A spray drone's lift-out tank drops onto a dock and must stay there in flight, yet come free by hand. One catch stands on each side of the dock's centre.
- Datum: centre of the dock's flat top; x outward, z up, mm.
- The dock has a hole for an M4 screw at x 37. A coupling fills the space inside x 24.
- The tank's foot comes straight down. Its inner face is at x 50 and its wall is 2.5 thick. A window in it, 32 wide and 16 high, has its lower edge at z 33.5 when the tank is seated.
- The pair should let go at an upward pull of roughly 80 to 150 N.
- No tools, levers or buttons.
- Wet with spray chemicals, and worked at every refill.
- Yearly need: 4,000.

A leaf spring that snaps into the window needs no moving joint to clog. It is 301 stainless strip in a hard temper, 28 mm wide to fit the 32 mm window and 0.8 thick, cut by laser and bent three times.

The foot of the strip is screwed down at x 37, and the leaf rises at x 47.6. Its nose reaches x 54.5, so it hooks 4.5 mm past the tank's face. Both flanks of the nose slope at 45°: the upper one lets the foot push the leaf aside on the way down, the lower one lets a firm pull do the same on the way up.

A free leaf leans 3° outward, or 2 mm at the nose, so it must give 6.5 mm in all. The program draws it upright, as the seated tank holds it: the strip is to be bent to 93° between foot and leaf, not to the 90° drawn, at which the pair would let go at only some 70 N. Leaf and unsupported foot bend together at about 8 N/mm, so the full 6.5 mm takes about 50 N and 650 MPa. At 45° the pair then needs some 100 N. Friction adds to that, and the nose's tilt as the leaf bends takes off about as much; the pull is to be tested. The nose is drawn 0.3 mm into the window's edge, so it presses on the seated tank.

CAD program (CadQuery, mm):

```python
"""Tank catch. A leaf whose nose snaps 4.5 deep over the sill of a foot, and presses on it; the pair lets the tank go at a pull of about 100 N.

It is drawn upright, as a seated tank holds it; the free leaf leans 3 degrees outward."""

from math import cos, radians, tan
import cadquery as cq

M4_CLEAR = 4.5
LOW_Z = 540
LOW_DECK = LOW_Z + 37
DECK_T = 2
PAD_T = 5
TANK_Z = LOW_DECK + DECK_T + PAD_T
SUMP = -423
OUTLET_L = 24
CAP_TOP = 3.5
SEAL_SQUEEZED = 2
OUTLET_CAP_H = 26
OUTLET_BOSS = 7
OUTLET_CAP_Z = OUTLET_L + SEAL_SQUEEZED + CAP_TOP - OUTLET_CAP_H
FOOT_X = (50, 86)
FOOT_H = 85
FOOT_SILL = 30
TANK_SEAT = TANK_Z - 0.75
VALVE_HEX = 6
DOCK_MOUTH = TANK_SEAT + SUMP - OUTLET_CAP_Z - OUTLET_CAP_H - OUTLET_BOSS - VALVE_HEX - 3
COUPLING_H = 43
DOCK_Z = DOCK_MOUTH - COUPLING_H  # top of the dock beam
CATCH_W, CATCH_T, CATCH_R, CATCH_BOLT_X, CATCH_X, CATCH_NOSE, CATCH_PRESS = 28, 0.8, 3.2, 37, 47.6, 8, 0.3


def slope(angle):
    return tan(radians(angle))


CATCH_KNEE = TANK_SEAT + SUMP - FOOT_H + FOOT_SILL - DOCK_Z - (FOOT_X[0] - CATCH_X) + CATCH_T / 2 / cos(radians(45)) - CATCH_PRESS
CATCH_LINE = [(CATCH_BOLT_X - 7, CATCH_T / 2), (CATCH_X, CATCH_T / 2), (CATCH_X, CATCH_KNEE), (CATCH_X + CATCH_NOSE, CATCH_KNEE + CATCH_NOSE), (CATCH_X - 3, CATCH_KNEE + 2 * CATCH_NOSE + 3)]

bend = CATCH_R + CATCH_T / 2  # radius of the bends at mid-thickness
knee = bend * slope(22.5)  # from the knee's corner to the ends of its bend
diagonal = cos(radians(45))

path = (
    cq.Workplane("XZ")
    .moveTo(*CATCH_LINE[0])
    .lineTo(CATCH_X - bend, CATCH_T / 2)
    .tangentArcPoint((bend, bend))
    .lineTo(CATCH_X, CATCH_KNEE - knee)
    .tangentArcPoint((knee * diagonal, knee + knee * diagonal))
    .lineTo(CATCH_X + CATCH_NOSE - bend * diagonal, CATCH_KNEE + CATCH_NOSE - bend * diagonal)
    .tangentArcPoint((0, 2 * bend * diagonal))
    .lineTo(*CATCH_LINE[-1])
)

catch = (
    cq.Workplane("YZ", origin=(CATCH_LINE[0][0], 0, CATCH_T / 2))
    .rect(CATCH_W, CATCH_T)
    .sweep(path)
    .cut(cq.Workplane("XY").center(CATCH_BOLT_X, 0).circle(M4_CLEAR / 2).extrude(CATCH_T))
)

result = catch
```
